One installer screws this to a house wall, then hangs a 2 kg charger on it. Datum: charger's centre, y up, z forward; mm.

- Charger: back at z −70, 148 wide and 258 high, which should hide the bracket. Four studs, 9 across and 2.5 long, at (±28, ±85), end in 16 mm washers; screw heads reach z −76.8. A moulding stub, 6 across and 2.5 long, stands at the middle of the back.
- Against lifting off: an M4 insert in the charger's underside at (24, −130, −61), screwed from below. A cable gland, 35 across, sits beside it at x −32.
- Wall: masonry or timber, four screws of up to 6 mm. Their heads need room too. The wall may be at most 30 behind the charger's back.

Worst loads, through a plugged-in cable: 250 N down at z 112.5, or 300 N outward at y −90.5.

Outdoors, damp, −25 to +45 °C; bare hands hold it. Volume 20,000 a year.

Flat sheet with holes and a few bends, 20,000 times a year, is a stamping. The steel is 2 mm, galvanised for the damp; tumbling takes the burrs off for the installer's hands.

The section is a hat. Its web, 90 wide over the bends, lies against the charger's back and its two flanges against the wall, with 12 behind the web. The studs' screw heads need 4.8 of that, and the wall screws' heads find the same 12 in front of the flanges. The wall is then 14 behind the charger.

Four keyholes have a 17.5 opening for the washers, 14 above a 9.6 slot for the studs: offer the charger up high, then let it drop. A window in the web, 44 wide and 110 high, clears the moulding stub all the way.

A tab 18 wide bends forward under the charger, clear of the gland. A 4.5 hole in it takes the locking screw.

The wall holes are 6.5, at ±57 and ±80. The cable's load makes 250 × 196.5 = 49 N m; over 160 that is 154 N for each upper screw. The 300 N pull puts 160 N on each lower one.

CAD program (OpenSCAD, mm):

```openscad
// Wall bracket.

$fn = 96;

BACK_Z = -70;
CATCH = [24, -130, -61];  // the bracket's tab bears on the locking screw's insert and on a pad round it
STUDS = [for (x = [-28, 28], y = [-85, 85]) [x, y]];
SHEET = 2;
BEND_R = 2;
CORNER_R = 4;
HAT_W = 88;
HAT_H = 224;
HAT_DEPTH = 12;
BRACKET_W = 132;
WALL_HOLES = [for (x = [-57, 57], y = [-80, 80]) [x, y]];
WALL_HOLE = 6.5;
KEY_D = 17.5;
KEY_SLOT = 9.6;
KEY_LIFT = 14;
WINDOW = [44, 110, 8];  // width, height, corner radius
TAB_W = 18;
TAB_END = -53;
CATCH_HOLE = 4.5;  // M4
EPS = 0.01;

web = BACK_Z - SHEET / 2;
foot = web - HAT_DEPTH;
side = HAT_W / 2;
under = CATCH.y - SHEET / 2;

function unit(v) = v / norm(v);
function left(v) = [-v.y, v.x];

// One face of the sheet, s to the left of a middle line with square bends.
function sheet_face(path, s) =
    let (n = len(path) - 1, r = BEND_R + SHEET / 2)
    concat(
        [path[0] + s * left(unit(path[1] - path[0]))],
        [for (i = [1 : n - 1])
            let (
                u = unit(path[i] - path[i - 1]),
                v = unit(path[i + 1] - path[i]),
                centre = path[i] + r * (v - u),
                face_r = r - s * (u.x * v.y - u.y * v.x)
            )
            for (a = [0 : 360 / $fn : 90])
                centre + face_r * (sin(a) * u - cos(a) * v)],
        [path[n] + s * left(unit(path[n] - path[n - 1]))]
    );

// Section of bent sheet along its middle line.
module sheet(path) {
    right_face = sheet_face(path, -SHEET / 2);
    polygon(concat(
        sheet_face(path, SHEET / 2),
        [for (i = [len(right_face) - 1 : -1 : 0]) right_face[i]]
    ));
}

module rounded_rectangle(w, h, r) {
    offset(r = r) square([w - 2 * r, h - 2 * r], center = true);
}

module hat() {
    intersection() {
        rotate([90, 0, 0])
            linear_extrude(height = HAT_H, center = true)
                sheet([
                    [-BRACKET_W / 2, foot], [-side, foot], [-side, web],
                    [side, web], [side, foot], [BRACKET_W / 2, foot]
                ]);
        translate([0, 0, foot - SHEET])
            linear_extrude(height = HAT_DEPTH + 2 * SHEET)
                rounded_rectangle(BRACKET_W, HAT_H, CORNER_R);
    }
}

// The tab under the charger takes the locking screw.
module tab() {
    intersection() {
        // down behind the charger and forward under it
        translate([CATCH.x, 0, 0])
            rotate([90, 0, 90])
                linear_extrude(height = TAB_W, center = true)
                    sheet([[-HAT_H / 2 + EPS, web], [under, web], [under, TAB_END]]);
        // rounded corners at the tab's end
        translate([CATCH.x, -HAT_H / 2 + 1, 0])
            rotate([90, 0, 0])
                linear_extrude(height = -HAT_H / 2 - under + 2 * SHEET)
                    hull() {
                        for (x = [-1, 1])
                            translate([x * (TAB_W / 2 - CORNER_R), TAB_END - CORNER_R])
                                circle(CORNER_R);
                        translate([-TAB_W / 2, web - SHEET])
                            square([TAB_W, SHEET]);
                    }
    }
    // fillets where the tab leaves the web
    translate([CATCH.x, -HAT_H / 2 - CORNER_R, BACK_Z - SHEET])
        linear_extrude(height = SHEET)
            difference() {
                translate([-TAB_W / 2 - CORNER_R, 0])
                    square([TAB_W + 2 * CORNER_R, CORNER_R + EPS]);
                for (x = [-1, 1])
                    translate([x * (TAB_W / 2 + CORNER_R), 0])
                        circle(CORNER_R);
            }
}

module openings() {
    rounded_rectangle(WINDOW[0], WINDOW[1], WINDOW[2]);
    for (p = STUDS)  // keyholes
        translate(p) {
            hull() {
                circle(d = KEY_SLOT);
                translate([0, KEY_LIFT]) circle(d = KEY_SLOT);
            }
            translate([0, KEY_LIFT]) circle(d = KEY_D);
        }
    for (p = WALL_HOLES)
        translate(p) circle(d = WALL_HOLE);
}

difference() {
    union() {
        hat();
        tab();
    }
    translate([0, 0, BACK_Z - HAT_DEPTH - SHEET - EPS])
        linear_extrude(height = HAT_DEPTH + SHEET + 2 * EPS)
            openings();
    translate(CATCH + [0, EPS, 0])
        rotate([90, 0, 0])
            cylinder(d = CATCH_HOLE, h = SHEET + 2 * EPS);
}
```
